This is a welding robot's elbow, which swings on the third joint and carries the forearm's roll joint. From the third axis (x forward, y across, z up), a reducer bolts on at y = −55 (94 mm pilot, nine M8 on 74 mm), and its 130 mm square motor faces it at y = −25 (110 mm pilot, four M8 on 145 mm). Along z = 200 lie a 105 × 10 mm seal from x = 204, a 123 mm gear from x = 220, a 130 × 16 mm bearing from x = 239 and its retainer at x = 257 (eight M5 on 142 mm); a drive 79.6 mm across sits parallel at y = −97.5, flange at x = 176 (four M5 on 90 mm), and must shift 0.2 mm sideways. Covers close it at y = −148 and x = 96 and a hatch at y = 51 (four M4 on 61 mm), a feeder bracket stands at z = 88 (four M6, 90 × 20 mm), the joint peaks at 612 N m, and 3,000 are needed a year. The lower arm's stop pin, in a 30 mm buffer that stands 127 mm from the third axis (at x = −13, z = −126 with the joint at 0°) and reaches from y = −54 to −35, must meet the casing about 3° past each end of the joint's range, −85° and 150°, where plus lifts the forearm.

Two joints cross here at right angles, and the shoulder lifts whatever this part weighs. I cast it in A356 aluminium in sand, with cores for the motor well, the barrel and the side room, and mill the seats, faces and threads.

A 14 mm web separates reducer and motor. The peak pulls 612 / 0.037 = 16.5 kN round the screw circle; nine M8 at 15 kN grip with 9 × 15 × 0.15 = 20 kN.

The barrel is 156 mm across, which leaves 13 mm round the bearing for the retainer's M5 threads. A 14 mm bulkhead behind the gear room holds the seal. The bearing seat has 0.05 mm of play, because the bearing slides in and is then clamped.

The drive's bore is 80 mm, so the unit can move 0.2 mm each way, and a tapped M6 hole from the side takes the screw that pushes it into mesh. The threads tapped from the side round the side room all start from the cover's plane at y = −148.

CAD program (CadQuery, mm):

```python
"""Elbow casing."""

import math
import cadquery as cq

ELBOW_RISE = 200  # J3 to the J4 axis
DRAFT = 1.2  # on the upright walls of sand castings
STOCK = 2.5  # left on cast faces that are machined
LEAD_IN = 0.4
EASY = 0.05  # play of a ring or spigot that slides in and is then clamped
GAUGE_PIN = 4  # the home gauge's pins
PITCH = {3: 0.5, 4: 0.7, 5: 0.8, 6: 1, 8: 1.25, 10: 1.5}
CLEAR = {8: 9}
WAYS = {"+X": (1, 0, 0), "-X": (-1, 0, 0), "+Y": (0, 1, 0), "-Y": (0, -1, 0), "+Z": (0, 0, 1), "-Z": (0, 0, -1)}
CENTRE = (0, 0)


def sign(way):
    return 1 if way[0] == "+" else -1


def point(way, level, spot=CENTRE):
    u, v = spot
    return cq.Vector(*{"X": (level, u, v), "Y": (u, level, v), "Z": (u, v, level)}[way[1]])


def on(way, level, spot=CENTRE):
    """The plane of a piece that stands on that face, its own z along the way."""
    return cq.Plane(point(way, level, spot), (0, 1, 0) if way[1] == "X" else (1, 0, 0), WAYS[way])


def polar(radius, angle, centre=CENTRE):
    return centre[0] + radius * math.cos(math.radians(angle)), centre[1] + radius * math.sin(math.radians(angle))


def circle_of(d, count, first=0, centre=CENTRE):
    return [polar(d / 2, first + 360 * k / count, centre) for k in range(count)]


def grid(width, height, centre=CENTRE):
    return [(centre[0] + i * width / 2, centre[1] + j * height / 2) for i, j in ((-1, -1), (1, -1), (1, 1), (-1, 1))]


def oblong(u0, u1, v0, v1, radius=0):
    return [(u0, v0, radius), (u1, v0, radius), (u1, v1, radius), (u0, v1, radius)]


def panel(width, height, radius=0, centre=CENTRE):
    return [(*spot, radius) for spot in grid(width, height, centre)]


def leaning(corners, angle, centre):
    """An outline turned by an angle and moved to a centre."""
    return [(*polar(v, angle + 90, polar(u, angle, centre)), r) for u, v, r in corners]


def outline(corners, way="+Z", level=0):
    """A closed wire through corners (u, v) or (u, v, radius)."""
    plane = on(way, level)
    spots, runs = [plane.toLocalCoords(point(way, level, c[:2])) for c in corners], []
    for k, here in enumerate(spots):
        radius = corners[k][2] if len(corners[k]) > 2 else 0
        if not radius:
            runs.append((here,))
            continue
        a, b = (spots[k - 1] - here).normalized(), (spots[(k + 1) % len(spots)] - here).normalized()
        half = a.getAngle(b) / 2
        leg = radius / math.tan(half)
        runs.append((here + a * leg, here + (a + b).normalized() * (radius / math.sin(half) - radius), here + b * leg))
    last = runs[0][-1]
    wire = cq.Workplane(plane).moveTo(last.x, last.y)
    for run in runs[1:] + runs[:1]:
        if (run[0] - last).Length > 1e-6:
            wire = wire.lineTo(run[0].x, run[0].y)
        if len(run) > 1:
            wire = wire.threePointArc((run[1].x, run[1].y), (run[2].x, run[2].y))
        last = run[-1]
    return wire.close()


def prism(way, start, end, corners, draft=0, edge=0):
    """An outline extruded from one level to another, with draft and a rounded far edge."""
    solid = outline(corners, way, start).extrude(abs(end - start), taper=draft)
    if edge:
        solid = solid.faces((">" if way[0] == "+" else "<") + way[1]).edges().fillet(edge)
    return solid


def slab(corners, low, high, edges=(0, 0)):
    """An outline drawn both ways from the parting of a sand mould."""
    return prism("-Y", 0, low, corners, DRAFT, edges[0]).union(prism("+Y", 0, high, corners, DRAFT, edges[1]))


def drafted(solid, x0=-600, x1=600, z0=-600, z1=600):
    """Trims a body's flat ends to the draft of a mould that parts at y = 0."""
    return solid.intersect(slab(oblong(x0, x1, z0, z1), -260, 260))


def rod(way, start, end, d, spot=CENTRE):
    return cq.Workplane(on(way, start, spot)).circle(d / 2).extrude(abs(end - start))


def boss(way, start, end, d, spot=CENTRE, draft=3):
    """A round boss that is d across at its end."""
    depth = abs(end - start)
    cone = cq.Solid.makeCone(d / 2 + depth * math.tan(math.radians(draft)), d / 2, depth)
    return cq.Workplane(obj=cone.moved(on(way, start, spot).location))


def turned(corners):
    """A body of revolution about Z through corners (radius, level) or (radius, level, rounding)."""
    return outline(corners, "-Y").revolve(360, (0, 0), (0, 1)).val()


def spun(axis, corners, spot=CENTRE):
    """A body of revolution along an axis."""
    turn = cq.Location((0, 0, 0), (0, 0, 1), 90 if axis == "X" else 0)
    return cq.Workplane(obj=turned(corners).moved(on("+" + axis, 0, spot).location * turn))


def blended(first, second, radius):
    """Two bodies joined, with a fillet where they meet."""

    def shared(edge):
        middle = cq.Vertex.makeVertex(*edge.positionAt(0.5).toTuple())
        return all(body.val().distance(middle) < 1e-3 for body in (first, second))

    return first.union(second).edges().filter(shared).fillet(radius)


def bored(way, level, spots, wall):
    """Round tools at those spots, with a wall through (radius, level)."""
    tool = turned(wall)
    return cq.Workplane().newObject([tool.moved(on(way, level, spot).location) for spot in spots])


def faced(way, level, corners, rise=8):
    """A flat face: all that stands over it within the outline is milled away."""
    return prism(way, level, level + sign(way) * rise, corners)


def sunk(way, floor, d, rise, spots=(CENTRE,)):
    """A round recess or spot face."""
    return bored(way, floor, spots, [(0, 0), (d / 2, 0), (d / 2, rise), (0, rise)])


def seat(way, floor, d, depth, spots=(CENTRE,)):
    """An H7 bore with a shoulder and a lead-in."""
    r = d / 2
    return bored(way, floor, spots, [(0, 0), (r, 0), (r, depth - LEAD_IN), (r + LEAD_IN, depth), (0, depth)])


def drilled(way, level, d, depth, spots):
    return bored(way, level, spots, [(0, -depth), (d / 2, -depth), (d / 2, 0), (0, 0)])


def tapped(way, level, size, depth, spots):
    r, core, end = size / 2, (size - PITCH[size]) / 2, -depth - 2 * PITCH[size]
    return bored(way, level, spots, [(0, end), (core, end), (core, -depth), (r, -depth), (r, 0), (0, 0)])


def home_hole(way, level, spot, depth=6):
    """One of a joint's two gauge holes. A two-pin gauge enters both only at the joint's zero, where its encoder is then set."""
    r = GAUGE_PIN / 2
    return bored(way, level, [spot], [(0, -depth - 0.5 * r), (r, -depth), (r, 0), (0, 0)])


def grease_port(way, level, spot, depth, size=10):
    """A spot face, the thread for a plug, and the drilling to the room behind it."""
    return [sunk(way, level, size + 6, 4, [spot]), tapped(way, level, size, size + 2, [spot]),
            drilled(way, level, size - PITCH[size], depth, [spot])]


J3_CARRIER, J3_HUB, J3_HUB_SCREW = 94, 74, 8
CARRIER_PILOT, CARRIER_WEB, MOTOR_STAND = 4, 14, 30
CRANKS = (0, 120, 240)
BIG_PILOT = 110
BIG_CIRCLE = 145
WELL = panel(136, 136, 28)  # round a large motor
BOARD_HOLES = 52
CLIP_BAND = 1.2
CONDUIT = 34


def clip_reach(d):
    """From a P-clip's screw to the middle of what it holds."""
    return d / 2 + CLIP_BAND + 4


HUB_SPOTS = [polar(J3_HUB / 2, crank + 60 + step) for crank in CRANKS for step in (-26, 0, 26)]

J3_LEVEL = -55  # y of the carrier's face
BLOCK = [(-79, -79, 38), (48, -79, 38), (246, 130, 12), (246, 190, 14), (116, 190, 14), (116, 86, 30), (-79, 86, 14)]
BLOCK_NEAR, BLOCK_FAR, FEEDER_PAD = -52, 50, 88
BARREL_R, BARREL_BACK, BARREL_FRONT = 78, 96, 257
ROLL_AXIS = (0, ELBOW_RISE)
HOUSING = [(BARREL_BACK - 6, 276, 8), (247, 276, 50), (247, 114, 50), (BARREL_BACK - 6, 114, 8)]
HOUSING_FACE = -148
J4_MODULE, J4_WHEEL, J4_PINION = 1.5, 80, 50
J4_DRIVE = (-J4_MODULE * (J4_WHEEL + J4_PINION) / 2, ELBOW_RISE)
J4_SEAT, J4_BORE, BULKHEAD, J4_TEETH, J4_BEARING_AT = 176, 80, (200, 214), (220, 234), 239
J4_BEARING = (90, 130, 16)
J4_REAR_SEAL = (90, 105, 10)
HOUSING_SCREWS = [(106, 267), (160, 267), (219, 258), (238, 200), (219, 132), (176, 123)]
CAP_SCREWS = [polar(70.5, a, ROLL_AXIS) for a in (0, 60, 120, 240, 300)]
PLATE_SCREWS = [(-136, 267), (-136, 123), (-80, 123)]
HATCH, HATCH_D, HATCH_CIRCLE = (116, 49), 72, 61
SPOUT, SPOUT_ANGLE, SPOUT_WIDE, SPOUT_LONG = (119, 121), 45, 64, 52  # of the elbow cover: the middle of its mouth
ELBOW_CLIP = polar(clip_reach(CONDUIT), SPOUT_ANGLE - 90, polar(12, SPOUT_ANGLE, SPOUT))
SPOUT_WALL = (22, 28)  # behind the mouth: the wall where a gland grips and seals the bundle
ELBOW_BATTERY, ELBOW_BOARD, ROLL_CLIP = (202, ELBOW_RISE), (182, ELBOW_RISE), (0, 146)
ROLL_LUG = 110
FEEDER_SCREWS = grid(90, 20, (-10, -8))
FEEDER_PADS = sorted({x for x, _ in FEEDER_SCREWS})
J3_DOG = [(-34, 70, 0), (-29, 122.5, 3), (-12, 122.5, 8), (12, 70, 0)]
J3_VENT = ("-X", BLOCK[0][0] + 2, (-35.5, 0))
J4_PLUG, SWITCH_PAD, BLOCK_PLUG, BARREL_PAD = (226, 0), (118, 34), ("-Y", BLOCK_NEAR + 1, (92, 12)), oblong(123, 151, 268, 282, 2)
RETAINER_CIRCLE, J4_DRIVE_CIRCLE = 142, 90
J4_JACK = (212, ELBOW_RISE)


def spout(start, end, width, radius):
    """An oblong along the conduit where it enters the elbow cover."""
    return leaning(oblong(start, end, -width / 2, width / 2, radius), SPOUT_ANGLE, SPOUT)


def elbow_casting():
    barrel = spun("X", [(0, 60), (BARREL_R, 60), (BARREL_R, 280), (0, 280)], ROLL_AXIS)
    skin = (
        blended(slab(BLOCK, BLOCK_NEAR, BLOCK_FAR, (10, 6)), drafted(barrel, BARREL_BACK - 6, BARREL_FRONT + 4.5), 8)
        .union(prism("-Y", 0, HOUSING_FACE - STOCK, HOUSING, DRAFT))
        .union(prism("-Y", 0, HOUSING_FACE - STOCK, spout(-3, SPOUT_LONG, SPOUT_WIDE + 6, 15), DRAFT))
        .union(slab(BARREL_PAD, -14, 14, (2, 2)))
        .union(boss("-Y", BLOCK_NEAR + 2, J3_LEVEL - CARRIER_PILOT - STOCK, 106))
        .union(boss("+Y", 20, BLOCK_FAR + 1 + STOCK, HATCH_D, HATCH, DRAFT))
        .union(prism("-Y", BLOCK_NEAR + 2, BLOCK_NEAR - 1.5 - STOCK, panel(40, 20, 9.5, SWITCH_PAD), 10))
    )
    for x in FEEDER_PADS:
        skin = skin.union(slab(oblong(x - 12, x + 12, 70, FEEDER_PAD + STOCK, 2), -26, 24))
    skin = skin.union(prism("-Y", 0, BLOCK_NEAR + 1, J3_DOG, DRAFT))

    bore = spun("X", [(0, 60), (63, 60), (63, BULKHEAD[0], 5), (45, BULKHEAD[0]), (45, BULKHEAD[1] + STOCK), (60, BULKHEAD[1] + STOCK), (60, 300), (0, 300)], ROLL_AXIS)
    side = (
        prism("-Y", -40, HOUSING_FACE - 25, [(66, 261, 0), (232, 261, 36), (232, 129, 36), (66, 129, 0)])
        .cut(rod("+X", BULKHEAD[0], 300, 2 * BARREL_R - 4, ROLL_AXIS))
        .cut(prism("-Y", HOUSING_FACE + 7, HOUSING_FACE - STOCK, spout(-20, SPOUT_WALL[1] + 2, SPOUT_WIDE + 6, 8)))  # the spout's floor
    )
    drive_wall = prism(
        "+X", J4_SEAT - STOCK, 250, [(-53, 154, 30), (-53, 246, 30), (HOUSING_FACE - STOCK, 246, 5), (HOUSING_FACE - STOCK, 154, 5)]
    ).cut(rod("+X", BULKHEAD[1] + STOCK, 300, 120, ROLL_AXIS))
    room = (
        drafted(bore, 66, 290)
        .union(side)
        .cut(drive_wall)
        .union(rod("+X", 160, J4_TEETH[1] - 0.5, J4_BORE - 2 * STOCK - 1, J4_DRIVE))
        .cut(prism("+X", ROLL_LUG, ROLL_LUG + 12, oblong(-8, 8, 130, ROLL_CLIP[1] + 5, 4)))
        .union(prism("+Y", -42, 40, [(79, -33, 5), (213, 108, 4), (127, 108, 5), (127, 76, 26), (79, 76, 5)]))
        .union(prism("+Z", 95, 160, oblong(130, 164, -41, -14, 8)))
        .union(rod("+Y", 30, 80, 48, HATCH))
    )

    # the core through the carrier's web, with stock on the seats
    r, pilot = J3_CARRIER / 2 - STOCK, BIG_PILOT / 2 - STOCK
    near, far = J3_LEVEL - STOCK, J3_LEVEL + CARRIER_WEB + STOCK
    well = prism("+Y", J3_LEVEL + MOTOR_STAND + STOCK, 80, WELL).union(
        spun("Y", [(0, -85), (r, -85), (r, near), (21, near), (21, far), (pilot, far), (pilot, 0), (0, 0)])
    )
    return skin.cut(room).cut(well)


ELBOW_CUTS = [
    # J3 motor face
    faced("+Y", J3_LEVEL + MOTOR_STAND, panel(135, 135, 27.5), 4),
    # J3 hub
    sunk("-Y", J3_LEVEL - CARRIER_PILOT, 112, 4),
    # J3 motor pilot, carrier screws, motor screws and carrier pilot
    seat("+Y", J3_LEVEL + CARRIER_WEB, BIG_PILOT, MOTOR_STAND - CARRIER_WEB),
    drilled("+Y", J3_LEVEL + CARRIER_WEB, CLEAR[J3_HUB_SCREW], CARRIER_WEB + 3, HUB_SPOTS),
    tapped("+Y", J3_LEVEL + MOTOR_STAND, 8, 16, circle_of(BIG_CIRCLE, 4, 45)),
    seat("-Y", J3_LEVEL, J3_CARRIER, CARRIER_PILOT),
    # hatch face and screws
    sunk("+Y", BLOCK_FAR + 1, HATCH_D + 4, 4, [HATCH]),
    tapped("+Y", BLOCK_FAR + 1, 4, 8, circle_of(HATCH_CIRCLE, 4, 45, HATCH)),
    # limit switch pad and holes
    faced("-Y", BLOCK_NEAR - 1.5, panel(48, 28, 11, SWITCH_PAD), 4),
    tapped("-Y", BLOCK_NEAR - 1.5, 4, 7, circle_of(20, 2, 0, SWITCH_PAD)),
    # side cover face
    faced("-Y", HOUSING_FACE, oblong(82, 254, 94, 284, 12), 4),
    # cover and clip screws
    tapped("-Y", HOUSING_FACE, 4, 7, [*HOUSING_SCREWS, ELBOW_CLIP]),
    # battery clip screw
    tapped("-Y", HOUSING_FACE, 4, 6.5, [ELBOW_BATTERY]),
    # J4 jack screw
    tapped("-Y", HOUSING_FACE, 6, 12, [J4_JACK]),
    # wrist harness clip screw
    tapped("-X", ROLL_LUG, 4, 7, [ROLL_CLIP]),
    # board screws
    tapped("-Y", HOUSING_FACE, 3, 7, circle_of(BOARD_HOLES, 2, 90, ELBOW_BOARD)),
    # barrel front
    sunk("+X", BARREL_FRONT, 2 * BARREL_R + 6, 8, [ROLL_AXIS]),
    # J4 bearing seat
    seat("+X", J4_BEARING_AT, J4_BEARING[1] + EASY, BARREL_FRONT - J4_BEARING_AT, [ROLL_AXIS]),
    # J4 wheel room
    sunk("+X", BULKHEAD[1], 125, J4_BEARING_AT - BULKHEAD[1], [ROLL_AXIS]),
    # J4 seal seat
    seat("+X", BULKHEAD[1] - J4_REAR_SEAL[2], J4_REAR_SEAL[1], J4_REAR_SEAL[2], [ROLL_AXIS]),
    # bulkhead bore
    sunk("+X", BULKHEAD[0] - 1, 95, 6, [ROLL_AXIS]),
    # retainer screws
    tapped("+X", BARREL_FRONT, 5, 13, circle_of(RETAINER_CIRCLE, 8, 22.5, ROLL_AXIS)),
    # rear face
    faced("-X", BARREL_BACK, [(-160, 110, 12), (-76, 110, 12), (-54, 123.2, 12), (86, 123.2, 12), (86, 286, 12), (-160, 286, 12)], 10),
    # J4 drive seat, bore and screws
    sunk("-X", J4_SEAT, 106, 6, [J4_DRIVE]),
    seat("-X", J4_TEETH[1] + 2, J4_BORE, J4_TEETH[1] + 2 - J4_SEAT, [J4_DRIVE]),
    tapped("-X", J4_SEAT, 5, 14, circle_of(J4_DRIVE_CIRCLE, 4, 45, J4_DRIVE)),
    # cap and plate screws
    tapped("-X", BARREL_BACK, 4, 10, CAP_SCREWS + PLATE_SCREWS),
    *grease_port(*J3_VENT, 24),
    *grease_port(*BLOCK_PLUG, 12),
    # J3 and J4 home holes
    home_hole("-X", BLOCK[0][0], (0, 0)),
    home_hole("-Z", ELBOW_RISE - BARREL_R, (BARREL_FRONT - 6, 0)),
    # feeder pads and bracket screws
    *[faced("+Z", FEEDER_PAD, oblong(x - 17, x + 17, -34, 32, 11), 4) for x in FEEDER_PADS],
    tapped("+Z", FEEDER_PAD, 6, 12, FEEDER_SCREWS),
    # grease plug seat and port
    sunk("+Z", ELBOW_RISE + BARREL_R - 2, 16, 4, [J4_PLUG]),
    tapped("+Z", ELBOW_RISE + BARREL_R - 2, 10, 20, [J4_PLUG]),
]

casing = elbow_casting()
for tool in ELBOW_CUTS:
    casing = casing.cut(tool, clean=False)

result = casing
```
